This is a right-handed propeller for a flooded, ducted thruster on an underwater drone: it should give about 51 N from 0.5 N m at 3,500 rpm, in salt water, 160 a year. It fits over a motor bell 36 mm across and 25 mm long; from the bell's front face, two M3 threads lie 10 mm either side of the axis, four 4 mm cooling holes lie on the same 10 mm radius at 45° to them and must stay open, and a shaft end with a 9 mm clip stands 2.5 mm ahead. The duct's bore is 78 mm, and a fixed hub 40 mm across begins 26.5 mm behind that face.

Twisted blades and a deep hub in one piece suit powder-printed PA12, which needs no mould for each hand and does not corrode.

The 40 mm hub matches the fixed hub behind it and covers the bell with a 1.8 mm wall. It stops 1.5 mm short of the fixed hub, so cooling water can leave there. Four 4 mm holes continue those of the bell. A recess clears the shaft's clip, and the M3 heads sit in deep counterbores that leave 3.5 mm to clamp.

Three blades reach 76 mm across, 1 mm short of the duct. Their 92 mm pitch is an estimate for 0.5 N m at this speed, to be confirmed on a bollard test.

At the hub a blade is about 20 mm wide and 3.2 mm thick. A third of the thrust and torque, 18 N at 11 mm, bends it with 9 MPa, well within PA12's strength of nearly 50 MPa.

CAD program (CadQuery, mm):

```python
"""Right propeller. Z runs aft along the axis; the bell's front face lies at z = 12 (ROTOR_W)."""

import math
import cadquery as cq

PROP_D = 76
PROP_PITCH = 92
BLADES = 3
BLADE_W = 21
BLADE_ROWS = ((16, 19, 3.6), (24, 22, 2.9), (32, 24, 2.2), (39, 22, 1.7))  # radius, chord, thickness
HUB_D = 40
NOSE_W = 2
BASE_W = 38.5
COOLING_D, COOLING_R, COOLING_HOLES = 4, 10, 4  # water is drawn in through the hub and the bell's front face, cools the motor, and is flung out behind the hub
ROTOR_D = 36
ROTOR_W = 12
ROTOR_LENGTH = 25
SHAFT_TIP = 2.5
CLIP_D = 9
PROP_SCREW_R = 10
CAP_SEAT = 3
CLEAR = {2.5: 2.9, 3: 3.4, 4: 4.5, 5: 5.5, 6: 6.6}


def sin(angle):
    return math.sin(math.radians(angle))


def cos(angle):
    return math.cos(math.radians(angle))


def polar(r, angle):
    return r * cos(angle), r * sin(angle)


COOLING_PLACES = [polar(COOLING_R, (k + 0.5) * 360 / COOLING_HOLES) for k in range(COOLING_HOLES)]


def make_right_propeller():
    hub = HUB_D / 2
    rows = [
        cq.Workplane("YZ", origin=(r, 0, BLADE_W))
        .ellipse(chord / 2, thick / 2, rotation_angle=math.degrees(math.atan(PROP_PITCH / (2 * math.pi * r))))
        .val()
        for r, chord, thick in BLADE_ROWS
    ]
    blade = cq.Workplane(obj=cq.Solid.makeLoft(rows)).intersect(
        cq.Workplane("YZ").rect(PROP_D / 2, BASE_W, centered=False).revolve()
    )

    seat, end, recess, floor = ROTOR_D / 2 + 0.2, ROTOR_W + ROTOR_LENGTH, CLIP_D / 2 + 1, ROTOR_W - SHAFT_TIP - 0.5
    propeller = (
        cq.Workplane("XZ")
        .moveTo(0, NOSE_W)
        .ellipseArc(hub, ROTOR_W + 1 - NOSE_W, 270, 360)
        .lineTo(hub, end)
        .lineTo(0, end)
        .close()
        .revolve(360, (0, 0, 0), (0, 1, 0))
    )
    for k in range(BLADES):
        propeller = propeller.union(blade.rotate((0, 0, 0), (0, 0, 1), k * 360 / BLADES))

    motor = (
        cq.Workplane("XZ")
        .polyline([(0, floor), (recess, floor), (recess, ROTOR_W), (seat, ROTOR_W), (seat, end - 0.5), (seat + 0.5, end), (0, end)])
        .close()
        .revolve(360, (0, 0, 0), (0, 1, 0))
    )
    return (
        propeller.cut(motor)
        .copyWorkplane(cq.Workplane("YX"))
        .pushPoints([(PROP_SCREW_R, 0), (-PROP_SCREW_R, 0)])
        .cboreHole(CLEAR[3], 2 * 3.2, ROTOR_W - CAP_SEAT - 0.5, ROTOR_W + 1)
        .copyWorkplane(cq.Workplane("XY", origin=(0, 0, end)))
        .pushPoints(COOLING_PLACES)
        .hole(COOLING_D)
    )


result = make_right_propeller()
```
